Your part locks two pipes, one inside the other, lengthwise when the outer one is screwed home in a pool cleaner.

Zero is the shelf it lands on, which has a 36 mm hole and stands in a 44 mm bore. The inner pipe is 26.6 mm across. It has a 30 mm collar level with the shelf, and one groove centred at 5.5 mm: 25.4 mm across, 2 mm wide at the floor, with 45 degree flanks. You slide down some 180 mm of it first. Then the outer pipe comes down on it with a 10 degree cone, 41.2 mm across at its mouth, which ends at 5 mm.

Blocked suction of 0.8 bar can push the inner pipe with about 45 N. Suction must pass between the pipes, through your part. It must come free by hand once the outer pipe is off. Chlorinated water; 30,000 a year.

I use a slit collet. To slide on the plain pipe it has to spring open by 0.6 mm a side, so it has a 2 mm slit and a wall of only 2 mm. An inner ridge with 45 degree flanks drops into the groove at 5.5 mm and lets go again when pulled.

Six fins, 2.4 mm wide, stand on the outside and follow the 10 degree cone. As the outer pipe is screwed down, they press the ring onto the shelf and keep the slit from opening, so the 45 N cannot lift the ridge out. Suction passes between the fins.

The ring is 11 mm high and 41.4 mm across, which leaves room in the 44 mm bore for it to open. It stays squeezed in chlorinated water, so it is PP. The two mould halves meet at the ridge.

The model, in build123d:

```python
"""Compression ring."""

import math
from build123d import *

RIB_SLOPE = math.tan(math.radians(1))
SHELF_S = 198
SHELF_T = 3
PIPE_S = 206
INNER_R = 13.3
INNER_GROOVE_W, INNER_GROOVE_H = 2, 0.6  # floor and depth of the one groove that the ring's ridge drops into
WEDGE_L, WEDGE_WALL, WEDGE_FINS, WEDGE_FIN_T, WEDGE_SLIT = 11, 2, 6, 2.4, 2
WEDGE_R, WEDGE_ANGLE = 20.6, 10


def section(points, base=0):
    """Half section of a round piece from (radius, station) corners; the piece's origin lies at station base."""
    with BuildSketch(Plane.XZ) as half:
        with BuildLine():
            Polyline([(r, s - base) for r, s in points], close=True)
        make_face()
    return half.sketch


def rib(points, width, root, tip, base=0):
    """A narrow strip of a round section, centred on +x: width at station root, and thinning by its draft toward station tip."""
    reach = max(r for r, _ in points) + 1
    with BuildPart() as strip:
        revolve(section(points, base).rotate(Axis.Z, -30), Axis.Z, 60)
        with BuildSketch(Plane.YZ):
            over = math.copysign(1, tip - root)
            thin = width / 2 - abs(tip - root + 2 * over) * RIB_SLOPE
            Polygon((-width / 2, root - over - base), (width / 2, root - over - base), (thin, tip + over - base), (-thin, tip + over - base), align=None)
        extrude(amount=reach, both=True, mode=Mode.INTERSECT)
    return strip.part


def collet_groove(mouth_r):
    """Corners of the inner pipe's groove, whose 45 degree flanks let the slit ring go once the outer pipe is off."""
    middle, half = SHELF_S + SHELF_T + WEDGE_L / 2, INNER_GROOVE_W / 2
    mouth = half + mouth_r - INNER_R + INNER_GROOVE_H
    return [(mouth_r, middle - mouth), (INNER_R - INNER_GROOVE_H, middle - half), (INNER_R - INNER_GROOVE_H, middle + half), (mouth_r, middle + mouth)]


def wedge_r(s):
    """The cone in the outer pipe's mouth."""
    return WEDGE_R - (s - PIPE_S) * math.tan(math.radians(WEDGE_ANGLE))


base, bore = SHELF_S + SHELF_T, INNER_R + 0.1
top = base + WEDGE_L
with BuildPart() as ring:
    # Its ridge slides on the plain inner pipe. The outer pipe's cone pushes it down to collar and shelf, and shuts it in the groove.
    revolve(section([(bore + 0.1, base), (bore + WEDGE_WALL + 0.15, base), (bore + WEDGE_WALL, top), (bore + 0.1, top), *collet_groove(bore)[::-1]], base), Axis.Z)
    # the suction reaches the chamber between the fins
    with PolarLocations(0, WEDGE_FINS):
        add(rib([(bore + 1, base), (WEDGE_R + 0.1, base), (WEDGE_R, PIPE_S), (wedge_r(top), top), (bore + 1, top)], WEDGE_FIN_T, base, top, base))
    with BuildSketch():
        with Locations((0, bore + 1)):
            Rectangle(WEDGE_SLIT, 4 * WEDGE_WALL)
    extrude(amount=WEDGE_L, taper=-1, mode=Mode.SUBTRACT)

result = ring.part
```
